Sheet-metal hoods cover the drive and the idle bearing on the outer sides of a positioner's stand. Each hood is held along its two vertical edges, and this is the part it screws to, four per station, 600 a year.

The stand's cheek is a painted plate of mild steel. The hood's side is 2 mm sheet, and its inner face lies 147 mm from the hood's middle plane. It has two 6 mm holes for M5 screws, 18 mm out from the cheek, at 10 and 160 mm below the tilt axis. Inside, a reducer flange of 122 mm radius round that axis needs its room.

The longer hood weighs about 9 kg and sticks out 465 mm. It comes off for service, so the threads are used again and again.

A 2 mm sheet can't hold a lasting M5 thread, so the thread belongs in something thicker that stays on the stand. A length of 30 × 12 mm flat bar in S235 does it: sawn to 190 mm, drilled and tapped twice, welded to the cheek and painted with it.

The bar stands on its narrow edge, its wide side against the hood. The 12 mm leaves room for two diameters of thread. Its inner face is then 135 mm from the middle plane, still 13 mm clear of the reducer's flange.

The two threads are 150 mm apart with 20 mm of bar beyond each, and lie 18 mm from the welded edge. The hood's weight gives 9 × 9.81 × 0.25 = 22 N m. Over 150 mm and two lugs that is 74 N a screw, so one size serves both hoods.

CAD program (CadQuery, mm):

```python
"""Hood lug, standing on z = 0, its lower end, 180 mm below the tilt axis; HOOD_SCREW_Z counts from that axis.

The edge at x = -15 is welded to the cheek, and the face at y = 6 lies against the hood. Turned end for end, the lug serves the hood's other side.
"""

import cadquery as cq

HOOD_SCREW_Z = (-160, -10)

HOOD_LUG = (30, 12, 190)
HOOD_LUG_HOLES = [(20 + z - HOOD_SCREW_Z[0], 3) for z in HOOD_SCREW_Z]  # (z, x)

# M5 threads stand at their major diameter and run right through.
result = (
    cq.Workplane("XY")
    .box(*HOOD_LUG, centered=(True, True, False))
    .copyWorkplane(cq.Workplane("ZX", origin=(0, HOOD_LUG[1] / 2, 0)))
    .pushPoints(HOOD_LUG_HOLES)
    .hole(5)
)
```
